- Needed: 100,000 a year, for the lid of a hand-held sausage basket.
- Job: support the lid's middle, give the cook something to press the lid shut with, and push against a sliding collar so that it stays where it is set.
- Datum: axis of the lid's front bar; x backward, z out of the basket.
- Lid bars, 2.4 mm stainless, cross at x = 0 and 167.6. The piece is fixed on their outer side.
- Sausages lie at x = 34.3, 67.3, 100.3 and 133.3 and reach up to z = 6. Stay below z = 13.
- A hinge coil 21.3 mm long floats on the front bar at mid-width.
- Shut, the lid slopes down 1.7° toward the rear. The base's handle, two level 3.2 mm wires 30 mm apart, has its axis 11.4 mm below the datum.
- The collar rides on those wires. Inside it is 37 × 12 mm with 5 mm corners; it is 11 mm long and locks at x = 177 to 188.
- The collar must come free of this piece before a grip at x = 363.
- Hand force on the collar: 25 N. Hot, wet, food contact.

The collar needs a slope to climb and a spring to press on. A hairpin of 3.2 mm cold-drawn 304 wire gives both, and its legs run forward as the lid's ribs. Drawn wire springs back where annealed wire would set.

The legs are 30 mm apart between axes, so they lie over the base's wires, and at 33.2 mm overall they enter the 37 mm collar. Across the lid they wave outward by 7.4 mm to clear the sausages, with straight lands at both bars for resistance welds.

Behind the collar's locked place, at x = 190, the legs kink down by 2.1°. With the lid's own 1.7° the slope is 3.8°, well under the 8.5° at which steel slips at a friction of 0.15, so the collar does not creep back. The bender overbends the kink by 4° for spring force.

The round crown at x = 275 comes down on the base's wires and leads the collar on. Between it and the grip about 86 mm remain, enough to park the 11 mm collar.

The model, in CadQuery:

```python
"""Short loop, drawn as it rests when shut, without the 4° overbend.

x is the brief's; z = 0 is the legs' axis at the bars, 2.4 mm further out than the brief's datum.
"""

import cadquery as cq
from math import asin, atan2, cos, hypot, sin, tan

FRAME_WIRE = 2.4
GRID_LENGTH = 170
BAR_SPAN = GRID_LENGTH - FRAME_WIRE
FRONT_GAP, REAR_GAP = 9, 4  # between the axes of the two frames' end bars, when shut
POCKETS, WAVE_PITCH = 4, 33
FIRST_CREST = (BAR_SPAN - (POCKETS - 1) * WAVE_PITCH) / 2
RIB_WAVE, RIB_CREST_R, RIB_TROUGH_R = 7.4, 10, 5
LOOP_WIRE, LEG_SPAN = 3.2, 30
SHORT_REACH = 275
TIP_OVERHANG, TIP_CHAMFER = 2.5, 0.4
SET_DOWN = 0.4  # crossed wires sink into each other at a weld
RIB_LIFT = (FRAME_WIRE + LOOP_WIRE) / 2 - SET_DOWN
KINK_X = 190  # from here the loop slopes down on to the wires of the base's handle
CROWN_RISE = 2.43  # its crown above the axis of the handle's wires, when it rests on them
LID_TILT = asin((FRONT_GAP - REAR_GAP) / BAR_SPAN)
CROWN_DROP = FRONT_GAP + 2 * RIB_LIFT - SHORT_REACH * sin(LID_TILT) - CROWN_RISE


def wave(y, z, height, crest_r, trough_r):
    """Corners (x, y, z, bend radius) of one wavy run, whose troughs lie at z."""
    run, radii = WAVE_PITCH / 2, crest_r + trough_r
    flank = asin(radii / hypot(run, radii - height)) - atan2(radii - height, run)  # tangent to crest and trough
    low = z - trough_r * (1 / cos(flank) - 1)
    crest, trough = (low + run * tan(flank), crest_r), (low, trough_r)
    return [(FIRST_CREST + i * run, y, *(trough if i % 2 else crest)) for i in range(2 * POCKETS - 1)]


def both_sides(corners):
    return corners + [(x, -y, z, r) for x, y, z, r in reversed(corners)]


def rib_route():
    y = LEG_SPAN / 2
    waves = wave(y, 0, RIB_WAVE, RIB_CREST_R, RIB_TROUGH_R)
    top, low = waves[0][2], waves[1][2]
    foot = FIRST_CREST - WAVE_PITCH / 2 * top / (top - low)
    return [(-TIP_OVERHANG, y, 0, 0), (foot, y, 0, RIB_TROUGH_R), *waves, (BAR_SPAN - foot, y, 0, RIB_TROUGH_R)]


def short_route():
    y = LEG_SPAN / 2
    return both_sides([*rib_route(), (KINK_X, y, 0, RIB_CREST_R), (SHORT_REACH, y, -CROWN_DROP, y)])


route = short_route()

points = [cq.Vector(*corner[:3]) for corner in route]
edges = []
here = points[0]
for before, corner, after, (*_, radius) in zip(points, points[1:], points[2:], route[1:]):
    way_in, way_out = (corner - before).normalized(), (after - corner).normalized()
    lead = radius * tan(way_in.getAngle(way_out) / 2)
    bend_start, bend_end = corner - way_in * lead, corner + way_out * lead
    if (bend_start - here).Length > 1e-5:
        edges.append(cq.Edge.makeLine(here, bend_start))
    edges.append(cq.Edge.makeTangentArc(bend_start, way_in, bend_end))
    here = bend_end
edges.append(cq.Edge.makeLine(here, points[-1]))
path = cq.Wire.assembleEdges(edges)

result = (
    cq.Workplane("YZ", origin=route[0][:3])
    .circle(LOOP_WIRE / 2)
    .sweep(path, transition="transformed")
    .faces("%PLANE")
    .edges()
    .chamfer(TIP_CHAMFER)
)
```
